On a 12 mm wheel shaft, two 6201 ball bearings stand 10 mm apart, and the wheel hub's flat face lies another 10 mm beyond the outer one. This part fills each of the two gaps and passes the clamping force of the shaft's M5 end screw, about 5 kN, from the hub through the bearings' inner rings, which are 18.4 mm across; it turns with the shaft and must not rub on the seals or outer rings. Each robot has two such shafts, so 240 are needed a year.

Both gaps are 10 mm, so one sleeve does for both. It is drilled, parted off and faced to length from free-cutting steel bar, then blackened. The length matters most, since the sleeve sets the distance between the bearings' inner rings.

The bore is 12.1 mm and slides over the shaft. The outside is 17 mm, smaller than the inner ring's 18.4, so the sleeve touches nothing that stands still. Its outer edges have 0.4 mm chamfers. The end faces measure about 91 mm², but the bore edge of a 6201's inner ring is rounded by 0.6 to 1 mm. That leaves 52 to 69 mm² of contact with the ring, and 5 kN gives 72 to 96 MPa there, which the steel bears easily.

The part in OpenSCAD (millimetres):

```openscad
// Axle spacer.

$fn = 96;

bearing = [12, 32, 10];  // 6201

sleeve_edge = 0.4;

axle_spacer = [12.1, 17, bearing[2]];

module sleeve(bore, outside, long) {
    a = bore / 2;
    b = outside / 2;
    edge = sleeve_edge;
    rotate_extrude()
        polygon([
            [a, 0], [b - edge, 0], [b, edge],
            [b, long - edge], [b - edge, long], [a, long]
        ]);
}

sleeve(axle_spacer[0], axle_spacer[1], axle_spacer[2]);
```
